We need a holder for the thermostat's sensing bulb in a laboratory vacuum oven. It keeps the bulb close to a heater's aluminium plate, so that the thermostat follows the plate's temperature.

The bulb is 6 mm in diameter and 120 mm long, weighs 14 g, and has a thin capillary at its rear end. It is pushed in from behind by feel, once the heater is in place, and must come out the same way when a thermostat is replaced.

Take as datum the inside corner between the plate and the upright flank of a stainless channel that clamps it. Both run 260 mm, with the bulb's middle at half length. The flank is 11 mm high and 1.2 mm thick. From it, the plate extends 12 mm and a rib stands at 20 mm. Insulation starts 20.9 mm above the plate.

The thermostat works up to 220 °C; a fault may bring 280 °C. 800 a year.

A plain tube does everything asked here: it guides the bulb in, holds it by the plate and lets it out again. I use stainless 304 tube of 8 × 0.8 mm, sawn to length and tumbled, so that no burr catches the bulb.

The bore is 6.4 mm. Its 0.4 mm of play lets a 6 mm bulb slide in by feel, yet keeps it near the metal. The tube lies in the corner and touches both plate and flank, with its axis 4 mm from each. It is welded to the flank, as stainless joins stainless there and the aluminium plate stays free to expand.

At 100 mm it is shorter than the bulb, which stands out by 10 mm at each end. So the rear end can be gripped, and the capillary's joint lies outside the tube. Both ends are open. The load is only the bulb's 14 g, so strength decides nothing.

CAD program (build123d, mm):

```python
"""Bulb sleeve. z is the tube's axis, and z = 0 its half length; plate and flank, whose corner is the brief's datum, each lie 4 mm from this axis."""

from build123d import *

UP = (0, 0, 1)
BACK = (0, 1, 0)
RIGHT = (1, 0, 0)
SLEEVE_D = 8
SLEEVE_BORE = 6.4
SLEEVE_L = 100


def across(axis, offset):
    """The sketch plane square to an axis; its coordinates are the other two, in the order x, y, z."""
    return {"x": Plane.YZ.offset(offset), "y": Plane.XZ.offset(-offset), "z": Plane.XY.offset(offset)}[axis]


def rounds(axis, d, centres, start, end, mode=Mode.ADD):
    with BuildSketch(across(axis, start)) as sketch:
        with Locations(*centres):
            Circle(d / 2)
    extrude(sketch.sketch, end - start, dir={"x": RIGHT, "y": BACK, "z": UP}[axis], mode=mode)


def holes(axis, d, centres, start, end):
    rounds(axis, d, centres, start, end, Mode.SUBTRACT)


def rod(d, start, end):
    rounds("z", d, [(0, 0)], start, end)


def bore(d, start, end):
    holes("z", d, [(0, 0)], start, end)


with BuildPart() as part:
    rod(SLEEVE_D, -SLEEVE_L / 2, SLEEVE_L / 2)
    bore(SLEEVE_BORE, -SLEEVE_L / 2, SLEEVE_L / 2)

result = part.part
```
